On a leg frame, a 12 mm rod slides inside a steel tube of 20 mm outside diameter and 3.8 mm wall, and a hand knob with an M6 × 20 mm stud clamps it. This part gives the stud its thread on the tube. The stud points at the tube's axis, 15 mm from the tube's end, and when it touches the rod the knob's underside is 26 mm from that axis. Tightened by hand to about 2 N m, the stud presses with some 2 kN, many times a day. The frame is painted and wiped with disinfectant, and 400 of these parts are needed a year.

The tube's wall alone would give the M6 stud 3.8 mm of thread, under four turns, and daily clamping at 2 kN would wear that out. A boss on top makes the thread longer. It is S235 like other plain weldable bar: 12 mm round, which leaves 3 mm of metal about the thread.

The boss ends 20 mm from the tube's axis. That adds 10 mm of thread, nearly 14 mm with the wall, and still leaves 6 mm under the knob for tightening. Its foot is milled to a 20 mm saddle that sits on the tube without a gap, so a small fillet weld all round closes the joint.

It is tapped only after welding, through boss and wall in one pass; two threads cut apart would not meet.

The part in build123d (millimetres):

```python
"""Clamp boss."""

from build123d import *

Z = Vector(0, 0, 1)
UP = (Align.CENTER, Align.CENTER, Align.MIN)
FRAME_D = 20
BOSS_D = 12
BOSS_TOP = 20
PITCHES = {3: 0.5, 4: 0.7, 5: 0.8, 6: 1, 8: 1.25}


def facing(at, way, x=None):
    """A place whose z points along way."""
    return Location(Plane(Vector(at), x_dir=x, z_dir=way))


def hole(at, along, d, depth, **more):
    return dict(at=tuple(Vector(at)), along=tuple(Vector(along)), d=d, depth=depth, **more)


def tapped(at, along, size, thread, through=False):
    """A metric coarse thread of that length, with its core hole."""
    p = PITCHES[size]
    run = thread + 2.5 * p if through else thread
    return hole(at, along, round(size - p + 0.01, 1), round(run + 2 * p, 1), tap=size, tap_depth=run)


def drill(holes):
    """Cuts holes in the part that is being built."""
    for h in holes:
        r, depth = h["d"] / 2, h["depth"]
        wide, length = h.get("tap", h.get("ream", h["d"])) / 2, h.get("tap_depth", depth)
        mouth = h.get("countersink", 0) / 2
        top = [(0, 0), (mouth, 0), (wide, wide - mouth)] if mouth else [(0, 0), (wide, 0)]
        step = [(wide, -length)] if wide > r and length < depth else []
        rim = [(r, -length)] if step else [(wide, -depth)] if wide > r else []
        outline = Wire.make_polygon([(u, 0, v) for u, v in (*top, *step, *rim, (r, -depth), (0, -depth - 0.6 * r))])
        add(Solid.revolve(Face(outline), 360, Axis.Z).moved(facing(h["at"], -Vector(h["along"]))), mode=Mode.SUBTRACT)


BOSS_FOOT = 7.5


def boss_holes(top):
    return [tapped((0, 0, top), -Z, 6, top - FRAME_D / 2 + 0.5, True)]


top = BOSS_TOP

with BuildPart() as part:
    with Locations((0, 0, BOSS_FOOT)):
        Cylinder(BOSS_D / 2, top - BOSS_FOOT, align=UP)
    Cylinder(FRAME_D / 2, 2 * BOSS_D, rotation=(0, 90, 0), mode=Mode.SUBTRACT)
    drill(boss_holes(top))

result = part.part
```
